- Closes the wiring side of a robot's upper arm; white, smooth, wiped with alcohol.
- Datum: shoulder axis, x across, z toward the elbow, in mm. The rim follows the arm's edge: radius 72 about (0, 0); (54, 53), (38, 75), (22, 102), (10, 131), (5.5, 155), (10, 176), (24, 197); radius 55.5 about (0, 250); (-50, 279), (-68, 258), (-83, 232), (-92, 203), (-93, 170), (-86, 127), (-78.5, 84), (-73, 45).
- At the shoulder a steel plate, 97 long in x and 38 wide, lies 17.5 above the rim's plane, with three M4 threads on a 26 circle, the first toward +x.
- Two M4 screws come from the arm's side at (-74, 200) and (-2, 182), and reach 6 past the rim.
- Plugs inside stand 10 above the rim's plane.
- A sponge gasket pushes back with about 250 N. Expect knocks.
- 300 a year.

The shape is a shallow shell with a free outline, at a volume too low for a die. Investment casting in A356 gives it a 3.5 mm wall from a cheap wax tool, and metal takes knocks and the same white paint as the arm.

The shell is 23 deep. Its flat face falls to the rim in a rounded edge about 28 wide, so a cloth meets no corner.

At the shoulder the steel plate sets the height. I cast a 38 mm pad inside and mill it to 17.5 above the rim, which leaves 5.5 of metal under the heads of the three screws. Their holes are 4.5 wide.

Toward the elbow no screw need show on the outer face: two posts, about 12 across, run from it down to the rim and are tapped M4, 8 deep.

Rim, pad and threads are machined in one set-up, because the step between rim and pad decides how far the gasket is squeezed.

The model, in build123d:

```python
"""Arm cover. y runs along the shoulder axis, and the outer face looks toward -y.

The cover's rim is at y = -73; the arm's own rim is at -72, with the squeezed gasket between them.
"""

import math
from dataclasses import dataclass
from functools import cache
from build123d import *

UPPER_ARM = 250
SHOULDER_R = 72
ELBOW_R = 55.5
ARM_RIM, ARM_OUTSIDE, ARM_EDGE = -72, -96, 28
DRAFT = math.tan(math.radians(1.2))
ARM_BELLY = [(54, 53), (38, 75), (22, 102), (10, 131), (5.5, 155), (10, 176), (24, 197)]
ARM_BACK = [(-50, 279), (-68, 258), (-83, 232), (-92, 203), (-93, 170), (-86, 127), (-78.5, 84), (-73, 45)]


def polar(r, angle):
    return r * math.cos(math.radians(angle)), r * math.sin(math.radians(angle))


def lofted(rings, wall=0):
    """A smooth solid through rings of points; with a wall, the room inside it."""
    rings, last, count = [list(ring) for ring in rings], len(rings) - 1, len(rings[0])
    if wall:
        normal = lambda i, k: (rings[i][(k + 1) % count] - rings[i][k - 1]).cross(rings[min(i + 1, last)][k] - rings[max(i - 1, 0)][k]).normalized()
        outward = math.copysign(1, sum(normal(0, k).dot(p - rings[0][0]) for k, p in enumerate(rings[0])))
        axis = (rings[0][count // 3] - rings[0][0]).cross(rings[0][2 * count // 3] - rings[0][0]).normalized()
        rings = [[p - normal(i, k) * (wall * outward) for k, p in enumerate(ring)] for i, ring in enumerate(rings)]
        for i in (0, last):
            level = sum(p.dot(axis) for p in rings[i]) / count
            rings[i] = [p + axis * (level - p.dot(axis)) for p in rings[i]]
    return Solid.make_loft([Wire([Edge.make_spline(ring, periodic=True, parameters=list(range(count + 1)))]) for ring in rings])


@cache
def arm_outline(inset=0):
    """The upper arm seen along the shoulder axis, as points (x, z)."""
    shoulder = [polar(SHOULDER_R, a) for a in range(170, 381, 15)]
    elbow = [(x, z + UPPER_ARM) for x, z in (polar(ELBOW_R, a) for a in range(-35, 116, 25))]
    line = Edge.make_spline([Vector(p) for p in shoulder[7:] + ARM_BELLY + elbow + ARM_BACK + shoulder[:7]], periodic=True)
    spots = [(line.position_at(k / 56), line.tangent_at(k / 56)) for k in range(56)]
    return [(p.X - t.Y * inset, p.Y + t.X * inset) for p, t in spots]


def arm_ring(y, inset):
    return [Vector(x, y, z) for x, z in arm_outline(inset)]


def arm_cover_form(wall=0):
    depth = ARM_RIM - ARM_OUTSIDE
    return lofted([arm_ring(ARM_RIM + 3 - (depth + 3 - wall) * s, ARM_EDGE - (ARM_EDGE - wall) * c) for c, s in (polar(1, a) for a in range(0, 89, 11))])


def turned(profile, at=(0, 0)):
    """A solid of revolution about an upright axis, from (radius, z) corners."""
    corners = [p for p, q in zip(profile, [*profile[1:], profile[0]]) if math.dist(p, q) > 1e-6]
    return Solid.revolve(Face(Wire.make_polygon([(r, 0, z) for r, z in corners])), 360, Axis.Z).moved(Pos(*at) * Rot(0, 0, 7))


def beyond(plane, start=0):
    """All that lies in front of a plane."""
    return Solid.make_box(900, 900, 400, Plane(plane.from_local_coords((-450, -450, start)), plane.x_dir, plane.z_dir))


PITCH = {3: 0.5, 4: 0.7, 5: 0.8, 8: 1.25}
CLEARANCE = {3: 3.4, 4: 4.5, 5: 5.5}
LEAD = 0.5  # lead-in chamfer of every seat
POINT = math.tan(math.radians(20))  # of a 140 degree drill


@dataclass
class Bore:
    """A round pocket from top down to floor; with an island, a ring. A fit is bored to size and has a lead-in."""
    name: str
    d: float
    top: float
    floor: float
    at: tuple = ((0, 0),)
    fit: bool = False
    island: float = 0

    def solids(self):
        r, lead, inner = self.d / 2, LEAD * (self.fit and not self.island), self.island / 2
        profile = [(inner, self.floor), (r, self.floor), *([(r, self.top - lead), (r + lead + 0.2, self.top + 0.2)] if lead else [(r, self.top + 0.2)]), (inner, self.top + 0.2)]
        return [turned(profile, at) for at in self.at]


@dataclass
class Holes:
    """Drilled holes from top down to floor; "tap" and "ream" finish them, and a blind one is drilled deeper."""
    name: str
    d: float
    top: float
    floor: float
    at: tuple
    finish: str = "drill"
    blind: bool = False

    @property
    def drill(self):
        return {"drill": self.d, "ream": self.d - 0.2, "tap": self.d - PITCH.get(self.d, 0)}[self.finish]

    @property
    def drilled_to(self):
        return self.floor - self.blind * {"drill": 0, "ream": 1, "tap": 3 * PITCH.get(self.d, 0)}[self.finish]

    def solids(self):
        r, core, end = self.d / 2, self.drill / 2, self.drilled_to
        bottom = [(core, self.floor), (core, end), (0, end - core * POINT)] if self.blind else [(0, self.floor)]
        return [turned([(0, self.top + 0.2), (r, self.top + 0.2), (r, self.floor), *bottom], at) for at in self.at]


def machine(*setups):
    """Cuts the features of each (plane, features) out of the part being built."""
    for plane, features in setups:
        add([plane * solid for feature in features for solid in feature.solids()], mode=Mode.SUBTRACT, clean=False)


def circle(d, angles):
    return [polar(d / 2, a) for a in angles]


OUTWARD = ((1, 0, 0), (0, -1, 0))


def facing(plane):
    """The plane seen from its other side: z and y change sign."""
    return Plane(plane.origin, plane.x_dir, -plane.z_dir)


def seen_from_behind(points):
    return [(x, -y) for x, y in points]


SQUEEZED = 1
ARM_COVER_WALL = 3.5
ARM_DECK = -56
ARM_REAR_SCREWS = [(-74, 200), (-2, 182)]
COVER_SCREWS = circle(26, (0, 120, 240))
BRIDGE_POST = 30
BRIDGE_SHEET = 4.5
BRIDGE_TOP = ARM_DECK - BRIDGE_POST - BRIDGE_SHEET
OUTER_SIDE = Plane((0, 0, 0), *OUTWARD)


def arm_cone(at, r, start, end):
    """A drafted boss along y, of radius r at its start."""
    return OUTER_SIDE * turned([(0, -start), (r, -start), (r - abs(end - start) * DRAFT, -end), (0, -end)], at)


def arm_cover_room():
    return arm_cover_form(ARM_COVER_WALL).cut(arm_cone((0, 0), 19, ARM_OUTSIDE, BRIDGE_TOP + 1), *(arm_cone(at, 6, ARM_OUTSIDE, ARM_RIM + 1) for at in ARM_REAR_SCREWS))


def arm_cover_holes():
    return facing(OUTER_SIDE), [Bore("bridge pad", 42, BRIDGE_TOP + 1, BRIDGE_TOP), Holes("screw holes", CLEARANCE[4], BRIDGE_TOP, ARM_OUTSIDE - 1, seen_from_behind(COVER_SCREWS)),
                                Holes("rear screws", 4, ARM_RIM - SQUEEZED, ARM_RIM - 9, seen_from_behind(ARM_REAR_SCREWS), "tap", True)]


with BuildPart() as part:
    add(arm_cover_form(), clean=False)
    add(beyond(OUTER_SIDE, SQUEEZED - ARM_RIM), mode=Mode.INTERSECT, clean=False)
    add(arm_cover_room(), mode=Mode.SUBTRACT, clean=False)
    machine(arm_cover_holes())

result = part.part
```
